- Carries drive electronics, about 3 kg, inside a dry housing of 256 mm bore (258 mm at the mouths). It slides out with the end cap.
- Datum: y from the cap's inner face, x across. Seats lie 55 mm below the housing's axis.
- Cap, and a skid at y 410: M5 at x ±84, 80 mm below the axis.
- Clip-on polyethylene runners, 2 mm thick, wrap the lower edges of the tray's sides and keep them off the seal bores.
- M4 holes on top: amplifiers x 0, ±36, ±72, y 64 and 186; contactor x -58, y 207 and 275; fuses x 50, y 203 and 279; regulator x -82 and -6, y 312; fan x ±38, y 32; socket x -74 and -14, y 352 and 392; drier (-68, 32).
- Below: resistors x 30 and 66, y 316 and 374.
- Circuit board on M3 standoffs: x 11 and 85, y 300 and 390.
- Leak sensor M10 x 1: (0, 240).
- Resistor leads pass through near (-10, 268).
- One a year.

Everything bolts to one level, so the tray is a single folded sheet. 5052 folds without cracking, and at 4 mm it gives an M4 screw a full diameter of thread.

Pulled out, the tray hangs from the cap by one end. A flat 200 x 4 mm plate would sag about 3.5 mm under 3 kg. Side flanges 20 mm deep bring that to about 0.25 mm. The root adds more: the flanges stop 9 mm short of the cap, and the tab bends over the 25 mm between its fold and the screws. There 6 N m acts on plain sheet, 182 x 4 mm, and tilts the tray by 0.003 rad, or 1.2 mm at the far end. The tray's own 1.1 kg and the skid at its end add half as much again to both. In all it sags about 2.2 mm, which does no harm: back in the housing, the skid carries that end. The flanges' lower corners lie 125 mm from the axis and the runners on them reach 127 mm, inside the 128 mm bore.

Each end folds down into a 37 mm tab that reaches the M5 screws of cap and skid. The tabs' lower corners are cut back 8 mm to clear the round wall. The sheet's corners are notched 9 mm, so tabs and flanges fold without tearing each other.

The laser cuts outline and holes, with a 20 mm window for the resistor leads. Threads are tapped in a jig.

The part in FreeCAD (millimetres):

```python
"""Power tray."""

import FreeCAD as App
import Part
from FreeCAD import Vector

CLEAR = {3: 3.4, 4: 4.5, 5: 5.5, 6: 6.6, 8: 9, 10: 11}
POWER_L = 410
TRAY_W, TRAY_T, TRAY_DROP, TRAY_FLANGE, TRAY_TAB, TRAY_NOTCH, TAB_CHAMFER = 200, 4, 55, 20, 37, 9, 8
TRAY_SCREWS = [(-84, -80), (84, -80)]
LOWER_LEAK = (0, 240)
LEAK_D = 10
AMPS, AMP_HOLES = [(36 * k, 125) for k in (-2, -1, 0, 1, 2)], [(0, -61), (0, 61)]
CONTACTOR, CONTACTOR_HOLES = (-58, 241), [(0, -34), (0, 34)]
FUSES = (50, 241)
FUSE_HOLES = [(0, -38), (0, 38)]
RESISTORS = [(30, 345), (66, 345)]  # the precharge's and the lamps', under the tray
RESISTOR_HOLES = [(0, -29), (0, 29)]
RESISTOR_WAY = (-10, 268)
SHUNT, SHUNT_HOLES = (-44, 312), [(-38, 0), (38, 0)]
FAN, FAN_HOLES = (0, 32), [(-38, 0), (38, 0)]  # it carries the amplifiers' 75 W to the housing's wall, about 17 K over the water
LID_SOCKET = (-44, 372)
LID_SOCKET_HOLES = [(x, y) for x in (-30, 30) for y in (-20, 20)]
BOARD = (48, 345)
BOARD_HOLES = [(x, y) for x in (-37, 37) for y in (-45, 45)]
STANDOFF_D = 4.2
LOWER_DRIER = (-68, 32)
WAY_D = 20


def shifted(places, holes):
    return [(x + u, y + v) for x, y in places for u, v in holes]


def rounded(width, length, top, bottom, radius):
    """A block along y, centred on x, with its two long top edges rounded."""
    block = Part.makeBox(width, length, top - bottom, Vector(-width / 2, 0, bottom))
    edges = [
        e for e in block.Edges
        if abs(e.CenterOfMass.z - top) < 0.01 and abs(abs(e.CenterOfMass.x) - width / 2) < 0.01
    ]
    return block.makeFillet(radius, edges)


def folded(width, flange, thickness, radius, length):
    """A bent strip along y: its top is at z = 0, and its flanges hang down at both sides."""
    outside = rounded(width, length, 0, -flange, radius + thickness)
    inside = rounded(width - 2 * thickness, length, -thickness, -flange, radius)
    return outside.cut(inside)


LOWER_UNITS = [(AMPS, AMP_HOLES), ([CONTACTOR], CONTACTOR_HOLES), ([FUSES], FUSE_HOLES), ([SHUNT], SHUNT_HOLES), ([FAN], FAN_HOLES), ([LID_SOCKET], LID_SOCKET_HOLES)]
LOWER_TAPS = [*(at for places, holes in LOWER_UNITS for at in shifted(places, holes)), LOWER_DRIER]
RESISTOR_TAPS = shifted(RESISTORS, RESISTOR_HOLES)
STANDOFFS = shifted([BOARD], BOARD_HOLES)
POWER_WINDOWS = [([RESISTOR_WAY], WAY_D)]
length = POWER_L
holes = [(LOWER_TAPS + RESISTOR_TAPS, 4), (STANDOFFS, STANDOFF_D), ([LOWER_LEAK], LEAK_D)]
windows = POWER_WINDOWS

tab = TRAY_W / 2 - TRAY_NOTCH
sides = folded(TRAY_W, TRAY_FLANGE, TRAY_T, TRAY_T, length - 2 * TRAY_NOTCH)
sides = sides.translated(Vector(0, TRAY_NOTCH, 0))
ends = folded(length, TRAY_TAB, TRAY_T, TRAY_T, 2 * tab)
ends = ends.rotated(Vector(0, 0, 0), Vector(0, 0, 1), 90).translated(Vector(tab, length / 2, 0))
part = sides.fuse(ends).removeSplitter()

corners = [
    e for e in part.Edges
    if abs(e.CenterOfMass.z + TRAY_TAB) < 0.01 and abs(abs(e.CenterOfMass.x) - tab) < 0.01
]
part = part.makeChamfer(TAB_CHAMFER, corners)

cutters = [
    Part.makeCylinder(CLEAR[5] / 2, length, Vector(u, 0, v + TRAY_DROP), Vector(0, 1, 0))
    for u, v in TRAY_SCREWS
]
for places, d in holes + windows:
    for x, y in places:
        cutters.append(Part.makeCylinder(d / 2, TRAY_T, Vector(x, y, -TRAY_T)))

result = part.cut(cutters)
Part.show(result)
```
